- Closes the water tank of a window-cleaning robot. The user opens it with a fingernail, often with wet hands.
- Datum: the filler's axis, and the tank lid's top face as z 0.
- Tank lid: bore ⌀16, 4.6 mm deep, with a 0.5 mm lead-in.
- Robot's deck, from z 0.2 to 2.2: a ⌀24.6 hole with a recess 10 mm wide that runs out to 14.5 mm from the axis. A slope in the deck leads a nail down to the recess.
- Nothing may stand above the deck.
- The tank works in any attitude, with up to 130 mm of water over the cap. Air enters elsewhere.
- Water with mild detergent.
- 50,000 a year.

The cap has to seal 130 mm of water, only 1.3 kPa, and still come out with a nail. A soft plug does both without a thread or a separate ring, so it is silicone, pressed in a shut mould.

The plug is 16.5 mm across in the 16 mm bore, a squeeze of 0.25 mm all round. It is hollow, with a 2.25 mm wall that can give way inward. Its last millimetre tapers to 14.8 mm, so it finds the bore.

The flange is 24 mm across and 2.2 mm thick. It rests on the lid, ends flush with the deck and leaves 0.3 mm round it. An 8 mm wide tab reaches 13.5 mm from the axis. Under it 1 mm is cut away for the nail, which leaves the tab 1.2 mm thick. The mould parts under the flange.

CAD program (CadQuery, mm):

```python
"""Filler cap. The filler's axis is at x = y = 0; the tank lid's top face, the brief's z 0, is at z = 37.8 here."""

import cadquery as cq

THIN_WALL = 1.6
DECK_Z = 40.0
CAP_D = 24.0
CAP_TAB_L = 13.5
CAP_TAB_W = 8.0
NAIL_ROOM = 1.0
TANK_Z = (14.2, 36.2)
FILLER_D, LID_TOP = 16.0, TANK_Z[1] + THIN_WALL


def nail_room():
    """The room under the cap's tab."""
    return (
        cq.Workplane("XY", origin=(CAP_TAB_L - 3.5, 0, LID_TOP))
        .box(4.5, CAP_TAB_W + 2, NAIL_ROOM, centered=(False, True, False))
    )


seat, plug = LID_TOP, FILLER_D / 2

tab = (
    cq.Workplane("XY", origin=(0, 0, seat))
    .box(CAP_TAB_L, CAP_TAB_W, DECK_Z - seat, centered=(False, True, False))
    .edges("|Z and >X")
    .fillet(1)
)

# squeezed in the filler
plug_ring = (
    cq.Workplane("XZ")
    .polyline([
        (plug - 2, seat),
        (plug + 0.25, seat),
        (plug + 0.25, seat - 4),
        (plug - 0.6, seat - 5),
        (plug - 2, seat - 5),
    ])
    .close()
    .revolve(360, (0, 0, 0), (0, 1, 0))
)

cap = (
    cq.Workplane("XY", origin=(0, 0, seat))
    .circle(CAP_D / 2)
    .extrude(DECK_Z - seat)
    .union(tab)
    .cut(nail_room())
    .union(plug_ring)
)

result = cap
```
